Two of these fingers per station, so 200 a year, close on a screw cap and spin with it at up to 240 rpm. Each bolts to the outside of a steel tab, 19 wide and 6 thick, by one M5 thread; from that thread the tab reaches 7.5 mm towards the tip, and two 2.5 mm dowels stand 3.3 mm out of it on a diagonal, 6.5 mm to either side and 4.5 mm to and from the tip; seen from outside with the tip up, the left one is nearer the tip. A rubber pad of 19 × 19 × 6 mm sits on the inner face with its middle 17.5 mm out and grips with up to 50 N; when open, the tab's outer face is 22 mm from the spin axis, a fixed sensor arm passes 37.5 mm from that axis, and technicians change the fingers on site.

A single screw makes the change quick, and the two dowels take the turning load and put the pad back in the same place. Their holes are 2.52 mm, a close slip fit, and 4 mm deep. On the diagonal they clear the M5 hole between them.

I mill the jaw from 6061 flat bar, 19 mm wide and 35 long. It is 6 mm thick over the tab, so that the countersunk M5 head sinks flush and leaves metal under it. Beyond the tab it drops to 3.5 mm, which takes weight off the spinning tip. There 50 N acts 10 mm out: 500 N·mm over 19 × 3.5² / 6 is 13 MPa, so it hardly bends. The inner face stays flat from end to end for tab and pad, and the tip's corners are rounded by 2.5 mm for the hands near it.

The model, in CadQuery:

```python
"""Jaw. Its inner face is z = 0, its screw at the origin, and y runs to the tip."""

import cadquery as cq

CLEAR = {2: 2.4, 2.5: 2.9, 3: 3.4, 4: 4.5, 5: 5.5, 6: 6.6, 8: 9}
SINK = 2.24  # head of an ISO 10642 screw, in thread diameters
POINT = 0.3  # height of a drill's point, in diameters
PRESS = 0.02
JAW_W = 19
TAB_TO = -20
JAW_FROM, JAW_TO, JAW_T, JAW_THIN, JAW_SCREW_Z = -5, -40, 6, 3.5, -12.5
JAW_DOWEL_D, JAW_DOWELS = 2.5, [(-6.5, -4.5), (6.5, 4.5)]


def blind(diameter, depth):
    """What a drill takes away, from z = 0 up."""
    return (
        cq.Workplane("XZ")
        .polyline([(0, 0), (diameter / 2, 0), (diameter / 2, depth), (0, depth + POINT * diameter)])
        .close()
        .revolve(360, (0, 0, 0), (0, 1, 0))
    )


JAW_DOWEL_DEEP = 4

jaw = (
    cq.Workplane("XY")
    .box(JAW_W, JAW_FROM - JAW_TO, JAW_T, centered=(True, False, False))
    .translate((0, JAW_SCREW_Z - JAW_FROM, 0))
)
jaw = jaw.edges("|Z and <Y").chamfer(1.5)
jaw = jaw.edges("|Z and >Y").fillet(2.5)
jaw = jaw.cut(
    cq.Workplane("XY")
    .box(JAW_W, JAW_FROM - JAW_TO, JAW_T, centered=(True, False, False))
    .translate((0, JAW_SCREW_Z - TAB_TO, JAW_THIN))
)
jaw = jaw.faces(">Z").workplane(origin=(0, 0, JAW_T)).cskHole(CLEAR[5], SINK * 5, 90)
for x, z in JAW_DOWELS:
    jaw = jaw.cut(blind(JAW_DOWEL_D + PRESS, JAW_DOWEL_DEEP).translate((x, -z, 0)))

result = jaw
```
